Two 15 mm steel cheeks, 95 mm apart, make up the lever that carries a load roller in a pallet truck's fork, and this piece ties them into one. Measured along the lever from its pivot, a 20 mm pivot pin crosses at 0 and the roller, 78 mm in diameter, turns on an axle at 130 mm, both on the cheeks' centre line. The roller carries 5.5 kN, which can come on one end of it where the floor is uneven, and 600 levers are built a year.

When the roller is loaded at one end, one cheek wants to swing further than the other and the pins would bind. A plate welded across between them holds them square, and shares that twist with the pins.

It is a plain rectangle of 6 mm S355, laser-cut 95 mm long to fill the gap, so it also spaces the cheeks while they are welded. Its width runs from 28 to 78 mm along the lever. That leaves 18 mm to the pivot pin, and 13 mm to the roller, whose tread begins at 91 mm.

The plate lies on the centre line of pivot and axle, with 50 mm of weld on each side of it at both ends. It needs no holes or folds. The cheeks' bores are reamed in line after welding, so the plate's own accuracy doesn't reach the pins.

The model, in FreeCAD:

```python
"""Lever web."""

import FreeCAD as App
import Part
from FreeCAD import Vector

PLATE_T = 6
FORK_W = 150
FORK_T = 4
LINK_T = 15
LEVER_WEB = (28, 78)
BUSH_FLANGE = 1.5
SIDE_PLAY = 1
LINK_GAP = BUSH_FLANGE + SIDE_PLAY
SPINE_X = FORK_W / 2 - FORK_T - PLATE_T / 2
HUB_L = 2 * (SPINE_X - PLATE_T / 2 - LINK_GAP)
LEVER_W = HUB_L
LEVER_INSIDE = LEVER_W - 2 * LINK_T


def block(x, y, z):
    """A box between the limits x, y and z."""
    return Part.makeBox(abs(x[1] - x[0]), abs(y[1] - y[0]), abs(z[1] - z[0]),
                        Vector(min(x), min(y), min(z)))


web = block((-LEVER_INSIDE / 2, LEVER_INSIDE / 2), LEVER_WEB, (-PLATE_T / 2, PLATE_T / 2))

result = web
Part.show(result)
```
